- On a gear-oil pump, the relief valve's adjusting screw stands out through a locknut. Cover its end and seal it against oil leaking out and air or dust getting in.
- Datum: the locknut's outer face, flat and 21.5 mm across.
- The screw is M12 × 1.5. It stands 10.5 mm proud of the datum at the highest pressure setting and 19.5 mm at the lowest.
- A 12 × 2 mm O-ring lies round the screw, against the datum face.
- There is 50 mm of room outward from the datum.
- Oil inside is at 0 to 80 °C and at the pump's inlet pressure, 0.4 bar below to 0.2 bar above atmosphere.
- The fitter removes and refits the part each time the pressure is set.
- 1,500 are needed a year, for pumps in dusty workshops.

The screw's changing length decides the inside of this cap. Its M12 thread runs 21 mm deep, so at the lowest setting the 19.5 mm of screw goes in with 1.5 mm to spare. With less than 19.5 mm the screw would jam before the cap reached the locknut. At the highest setting 10.5 mm still enters.

The tap drill and its point reach 27.9 mm, so a 30 mm length leaves 2.1 mm of metal at the closed end.

At the mouth, a recess 17.5 mm wide and 1.5 mm deep squeezes the 2 mm O-ring by 25%. The rim round it lands on the locknut and sets that squeeze. The 21.5 mm outside matches the nut's face.

Pressure pushes with only 0.02 MPa × 241 mm² = 5 N, so I turn the cap from free-cutting steel bar, which drills and taps easily, and paint it. It has no spanner flats and is tightened by hand. The closed end is rounded to 2.5 mm.

CAD program (OpenSCAD, mm):

```openscad
// Cap.

$fn = 96;

EDGE = 0.5;
M12 = [12, 1.5, 10.5];
GLAND_H = 1.5;
CAP_D = 21.5;
CAP_L = 30;
CAP_R = 2.5;
NUT_GLAND_D = 17.5;
CAP_THREAD = 21;

eps = 0.01;

// A solid of revolution about z; the outline is [diameter, z].
module turned(outline) {
    rotate_extrude()
        polygon([for (p = outline) [p[0] / 2, p[1]]]);
}

function point_length(d) = d / 2 / tan(59);

function drill_depth(thread, depth) = depth + 2.5 * thread[1];

// A blind thread up from z = 0, with its tap drill's hole.
module tapped(thread, depth) {
    d = thread[0];
    core = thread[2];
    end = drill_depth(thread, depth);
    turned([
        [0, 0], [d, 0], [d, depth], [core, depth],
        [core, end], [0, end + point_length(core)]
    ]);
}

difference() {
    turned(concat(
        [[0, 0], [CAP_D - 2 * EDGE, 0], [CAP_D, EDGE]],
        [for (a = [0 : 3.75 : 90])
            [CAP_D - 2 * CAP_R * (1 - cos(a)), CAP_L - CAP_R * (1 - sin(a))]],
        [[0, CAP_L]]
    ));
    translate([0, 0, -eps])
        cylinder(d = NUT_GLAND_D, h = GLAND_H + eps);
    tapped(M12, CAP_THREAD);
}
```
